Two thumb screws clamp a removable paper feeder to a plotter's frame. Each needs a bracket that carries the screw beside a rail. The datum is the centre line of a T-slot in the rail's vertical face.

- The bracket is held at the datum by one M5 button-head screw, its head 2.75 mm high to pass behind the thumb screw, into a slot nut. The rail's top edge is 10 mm above.
- The M4 x 35 thumb screw stands upright, 10.5 mm out from the rail's face. It presses down on a plate 17.5 mm below the datum.
- The underside of its knurled head is then 17.5 mm above the datum, and it needs at least 5 mm of free travel below it for tightening.
- An end plate stands 8 mm to one side of the M5 screw's axis.
- Hand tightening gives up to 300 N of thrust, repeated at every feeder swap.
- 600 are needed a year, for indoor use.

The thrust acts 10.5 mm away from the face that the bracket is screwed to, so the natural form is an L. Extruded 20 x 20 x 5 mm angle in 6061-T6 already has it, and each bracket is a 14 mm slice with two holes. Folded sheet would be too thin to hold the M4 thread without an added nut.

At the root of the upper leg the bending moment is 300 N x 5.5 mm = 1,650 N mm. A section 14 x 5 mm has 58 mm³, so the stress is 28 MPa, low for this alloy. The same 5 mm gives the thumb screw seven turns of thread.

The upper leg's top is 11 mm above the slot line, leaving 6.5 mm under the knurled head. Half the 14 mm width is 7 mm, which clears the end plate by 1 mm. The M5 hole is 5.5 mm.

CAD program (build123d, mm):

```python
"""Clamp bracket."""

from build123d import *

M4 = 4
M5_FREE = 5.5
RAIL_W = 20
RAIL_Y = 175
RAIL_Z = 50
CORE_PITCH = 20
CLAMP_Y = 154.5
CLAMP_Z = 71
ANGLE_LEG, ANGLE_T, BRACKET_W = 20, 5, 14  # the angle's leg and thickness, and the width sawn from it
CLAMP_REACH, UPPER_SLOT_Z = RAIL_Y - RAIL_W / 2 - CLAMP_Y, RAIL_Z + CORE_PITCH / 2


def side(y):
    """Sketch plane in x and z."""
    return Plane.XZ.offset(-y)


def end(x):
    """Sketch plane in y and z."""
    return Plane.YZ.offset(x)


def level(z):
    return Plane.XY.offset(z)


def outline(corners):
    """A face through corners (u, v) or (u, v, radius)."""
    points = [c[:2] for c in corners]
    turning = sum(a[0] * b[1] - a[1] * b[0] for a, b in zip(points, points[1:] + points[:1]))
    with BuildSketch() as shape:
        Polygon(*(points if turning > 0 else points[::-1]), align=None)
        for u, v, radius in (c for c in corners if len(c) == 3):
            fillet(shape.vertices().sort_by_distance((u, v, 0))[0], radius)
    return shape.sketch


def discs(spots, d):
    with BuildSketch() as shape:
        with Locations(*spots):
            Circle(d / 2)
    return shape.sketch


def prism(sketch, plane, start, stop, mode=Mode.ADD):
    """Extrudes a sketch from plane(start) to plane(stop)."""
    way = plane(stop).origin - plane(start).origin
    extrude(plane(start) * sketch, amount=way.length, dir=way.normalized(), mode=mode)


def cut(sketch, plane, start, stop):
    prism(sketch, plane, start, stop, Mode.SUBTRACT)


O = [(0, 0)]


def bracket_section():
    top = CLAMP_Z - UPPER_SLOT_Z
    return outline([(0, top), (ANGLE_LEG, top), (ANGLE_LEG, top - ANGLE_T), (ANGLE_T, top - ANGLE_T), (ANGLE_T, top - ANGLE_LEG), (0, top - ANGLE_LEG)])


with BuildPart() as bracket:  # on a rail's inner face, it carries a thumb screw
    prism(bracket_section(), end, -BRACKET_W / 2, BRACKET_W / 2)
    cut(discs(O, M5_FREE), side, 0, ANGLE_T)
    cut(discs([(0, CLAMP_REACH)], M4), level, 0, ANGLE_LEG)

result = bracket.part
```
